- Job: lead six cables up through the turning axis of a robot's base and keep the reducer's grease away from them. The part stands still; the turret turns round it, 168 degrees each way at up to 234 deg/s.
- Datum: the underside of the base's deck, on the axis, upward positive.
- Deck: 54 mm bore, 21 mm deep; four M5 threads on a 72 mm circle. Screw heads of 16 mm stand on a 120 mm circle under the same face.
- From 21 to 129 mm a 53 mm bore surrounds the part; from 70 mm up it belongs to a turning shaft.
- A 50 x 72 x 8 lip seal sits in the turret from 130 to 138 mm; its lip runs at 132 mm. The turret and seal are already in place when this part goes in from below.
- A rubber grommet caps the part above 142 mm.
- Connector inserts of 34 x 15 mm are drawn through it.
- 400 a year.

The inserts set the bore: their diagonal is √(34² + 15²) = 37 mm, so 43 mm lets them pass. The seal sets the outside at 50 mm. That leaves a 3.5 mm wall and 1.5 mm of air to the turning shaft.

I turn it from hollow C45 bar, which saves boring out a 147 mm length, and grind the 50 mm surface for the lip. A 54 mm spigot, 18 mm long, centres the tube in the deck and stops short of the 53 mm bore. An O-ring groove round it closes the bore to grease. The flange is 84 mm across and 6 mm thick, which keeps it inside the ring of screw heads.

The tube enters the seal blind and from the spring's side, so its last 6 mm taper to 46 mm and open the lip gently. The taper starts at 135 mm, 3 mm past the place where the lip runs. The bore's edges are chamfered at both ends for the cables.

The model, in CadQuery:

```python
"""J1 cable tube."""

import cadquery as cq

CLEAR = {3: 3.4, 4: 4.5, 5: 5.5, 6: 6.6, 8: 9, 10: 11}  # ISO 273, medium
LEAD = 0.5  # lead-in chamfer of bores and spigots
FIT = 0.04  # play of a pilot in its bore; it comes off the shaft

GROOVE = (2.8, 1.6)
J1_SEAL = (50, 72, 8)
DECK_BOSS = (85, 86, 112)  # radius, underside, top
BASE_TUBE_BORE = 54
TURRET_DECK = 228
TUBE = (J1_SEAL[0], 43, TURRET_DECK - 1 - DECK_BOSS[1], 84, 6, (BASE_TUBE_BORE, 18), (46, 6))  # outside, bore, length above the flange, flange, its thickness, spigot (diameter, length), and the lip's lead-in (tip, length)
TUBE_RING = 10


def sleeve_profile(outside, bore, length, flange, thick, spigot, lead):
    """A cable tube: its flange lies under z = 0, its spigot (diameter, length) centres it, and its cone opens the seal's lip from the spring's side."""
    r, s = outside / 2, (spigot[0] - FIT) / 2
    return [(bore / 2 + 1, -thick), (flange / 2, -thick), (flange / 2, 0), (s, 0), (s, spigot[1] - LEAD), (s - LEAD, spigot[1]), (r, spigot[1]), (r, length - lead[1]), (lead[0] / 2, length),
            (bore / 2 + LEAD, length), (bore / 2, length - LEAD), (bore / 2, 1 - thick)]


tube = cq.Workplane("XZ").polyline(sleeve_profile(*TUBE)).close().revolve(360, (0, 0), (0, 1))

r = TUBE[5][0] / 2
groove = (
    cq.Workplane("XY", origin=(0, 0, TUBE_RING - GROOVE[0] / 2))
    .circle(r)
    .circle(r - GROOVE[1])
    .extrude(GROOVE[0])
)
holes = (
    cq.Workplane("XY", origin=(0, 0, -TUBE[4]))
    .polarArray(72 / 2, 45, 360, 4)
    .circle(CLEAR[5] / 2)
    .extrude(TUBE[4])
)

result = tube.cut(groove).cut(holes)
```
